Design the plate that carries the lower hinge pins of two covers' doors at the back of a wire bonder's head.

Datum: x runs forward from the line through both door axes, y sideways from the machine's middle, z up from the frame's ledge.

- Door axes: x 0, y ±9. Each door has a lug 3.5 mm thick with a 4.2 mm hole, whose underside lies at z 2. The doors are lowered onto their pins and swing 90°.
- Ledge: x 44.5 to 64.5, y ±25, with M4 threaded holes at x 57.5, y ±17.
- A frame post 16 mm wide rises from the ledge at x 56.5 and runs forward. Behind it, from x 44.5, a ridge of the same width is left as cast on the ledge, up to 2.5 mm high. The plate is fitted from behind.
- Inside the closed doors there is room to 5.5 mm round each axis, and to y ±97.
- Each door weighs about 5.4 N (0.16 m² × 3 mm × 1.15 g/cm³), all borne here.
- Clean, dry room; 200 a year.

Two pins must stand 44.5 mm behind a narrow ledge and carry 5.4 N each. A flat 2 mm plate does this. It is laser cut from DC01, which needs no die at 200 a year, then bent and zinc plated against rust.

- **Pin holes:** reamed to 3.98 mm, so that 4 mm dowels press in. The plate's top is the face on which the door lugs turn.
- **Lobes:** 5 mm in radius round each pin, which leaves 0.5 mm inside the doors' rounded corners.
- **Front slot:** 19 mm wide and open to the front, so the plate slides on from behind and straddles the 16 mm post and the ridge behind it. Two 4.5 mm holes take the ledge's M4 screws.
- **Strength:** a 12 × 90 mm slot leaves one pin on a strip 16.8 mm wide and 54 mm long. Bending there is 5.4 × 54 / (16.8 × 2² / 6) = 26 MPa, which is low for this steel.

A 20 mm tab with a 4.5 mm hole is bent up at each side.

CAD program (OpenSCAD, mm):

```openscad
// Lower hinge plate. x counts from the machine's origin, so the door axes lie at x = -429.5; z = 0 is the ledge's face.

$fn = 96;

CLEAR_4 = 4.5;  // ISO 273, medium
PRESS = 0.02;  // seats of dowels are reamed so much under size
DOOR_X = [-438, -122.5];
DOOR_WALL = 3;
HINGE_Y = 9;
HINGE_R = 8.5;
HINGE_X = DOOR_X[0] + HINGE_R;
HINGE_PLATE_T = 2;
FRAME_X = [-373, -128];
RIM_HALF = 8;
LEDGE_X = [-385, -365];
LEDGE_SCREW = [-372, 17];
HINGE_TAB_X = -383;
HINGE_HALF = [65, 87];
eps = 0.01;

// Each child and its mirror image across the middle plane.
module both() {
    children();
    mirror([0, 1, 0]) children();
}

function unit(v) = v / norm(v);

// Points of an arc of radius r that rounds the corner b between a and c.
function arc(a, b, c, r) =
    let (
        u = unit(a - b),
        v = unit(c - b),
        bend = acos(u * v) / 2,
        centre = b + unit(u + v) * r / sin(bend),
        from = b + u * r / tan(bend) - centre,
        to = b + v * r / tan(bend) - centre,
        start = atan2(from.y, from.x),
        sweep = atan2(from.x * to.y - from.y * to.x, from * to),
        steps = ceil($fn / 4)
    )
    [for (i = [0 : steps]) centre + r * [cos(start + sweep * i / steps), sin(start + sweep * i / steps)]];

// A polygon; a third number rounds that corner.
module outline(points) {
    n = len(points);
    xy = [for (p = points) [p[0], p[1]]];
    polygon([
        for (i = [0 : n - 1])
            each is_undef(points[i][2])
                ? [xy[i]]
                : arc(xy[(i + n - 1) % n], xy[i], xy[(i + 1) % n], points[i][2])
    ]);
}

module oblong(us, vs, r) {
    translate([us[0] + r, vs[0] + r])
        offset(r = r)
            square([us[1] - us[0] - 2 * r, vs[1] - vs[0] - 2 * r]);
}

// Carries both doors' pins on two lobes, and straddles the frame's back post. A tab is bent up at each side.
module hinge_plate(pin, tab) {
    t = HINGE_PLATE_T;
    lobe = HINGE_R - DOOR_WALL - 0.5;
    narrow = HINGE_HALF[0];
    wide = HINGE_HALF[1];
    root = HINGE_TAB_X - 2 * t;
    side = [
        [HINGE_X + 12, HINGE_Y - 1, 2],
        [HINGE_X, HINGE_Y - 1],
        [HINGE_X - lobe + 1, HINGE_Y],
        [HINGE_X - lobe + 2, wide, 3],
        [root, wide],
        [root, narrow + 2],
        [root - 3, narrow + 2],
        [root - 3, narrow],
        [FRAME_X[0] + 10, narrow, 2]
    ];
    other_side = [for (i = [len(side) - 1 : -1 : 0]) [side[i][0], -side[i][1], side[i][2]]];

    linear_extrude(t)
        difference() {
            union() {
                outline(concat(side, other_side));
                both() translate([HINGE_X, HINGE_Y]) circle(lobe);
            }
            oblong([LEDGE_X[0] - 2, FRAME_X[0] + 20], [-RIM_HALF - 1.5, RIM_HALF + 1.5], 1);
            both() {
                translate([HINGE_X, HINGE_Y]) circle(d = pin);
                translate(LEDGE_SCREW) circle(d = CLEAR_4);
            }
        }

    both()
        difference() {
            translate([0, wide, 0])
                rotate([90, 0, 0])
                    linear_extrude(wide - narrow - 2)
                        outline([
                            [root - 1, 0],
                            [HINGE_TAB_X, 0, 2 * t],
                            [HINGE_TAB_X, tab],
                            [HINGE_TAB_X - t, tab],
                            [HINGE_TAB_X - t, t, t],
                            [root - 1, t]
                        ]);
            translate([root, (narrow + 2 + wide) / 2, tab - 7])
                rotate([0, 90, 0])
                    cylinder(d = CLEAR_4, h = 2 * t + eps);
        }
}

difference() {
    hinge_plate(4 - PRESS, 26);
    // slot between pins and ledge
    translate([0, 0, -eps])
        linear_extrude(HINGE_PLATE_T + 2 * eps)
            oblong([-416, -404], [-27, 63], 3);
}
```
